A power choke that smooths up to 50 A needs a magnetic core that gives about 110 microhenry at that current with 28 turns, each of four enamelled 1.8 mm wires in parallel. The wires build up 4.5 mm on every side, and the wound choke lies flat on a circuit board, where it has a space 84 mm across and 66 mm high; a winding machine must still pass through its middle. Fans blow air at over 40 °C past it, and production takes 2,880 cores a year. A third of them go into the line chokes of the grid converters, whose mains current of up to 53 A peaks at 75 A.

The core has to store energy at 50 A, and in a line choke at peaks of 75 A, without saturating, inside an 84 mm space. Pressed silicon-iron powder suits this: the insulation between its grains acts as a gap spread through the whole core, so no cut gap is needed. The powder must be the grade with a permeability of 60: round a path of 187 mm, 28 turns then give 159 µH without current, and at 50 A about 70% of that is left, or 110 µH.

- **Outside, 74 mm:** with 4.5 mm of winding all round, the choke measures 83 mm and just fits.
- **Bore, 45 mm:** the winding leaves 36 mm open for the winding machine and for air.
- **Height, 35 mm:** the section is 14.5 x 35 mm less the chamfers, 503 mm². Even if the full 159 µH lasted up to 75 A, the flux density would be 159 µH x 75 A / (28 x 503 mm²) = 0.85 T, well below the 1.5 T or so at which iron powder saturates. Wound, the choke is 44 mm high.
- **Edges:** the die gives 1.5 mm chamfers, so the wires do not bend over a sharp corner that could cut their enamel.

After pressing and curing, an epoxy coat about 0.3 mm thick insulates the core from the winding. With it the choke is 83.6 mm across and 44.6 mm high, which still fits, and 35.4 mm stays open in the middle.

The part in CadQuery (millimetres):

```python
"""Choke core."""

import cadquery as cq

CHOKE = (74, 45, 35)  # outside, inside, high
CORE_EDGE = 1.5

outside, inside, high = CHOKE

# The die chamfers the core's edges
result = (
    cq.Workplane("XY", origin=(0, 0, -high / 2))
    .circle(outside / 2)
    .circle(inside / 2)
    .extrude(high)
    .faces("|Z")
    .edges()
    .chamfer(CORE_EDGE)
)
```
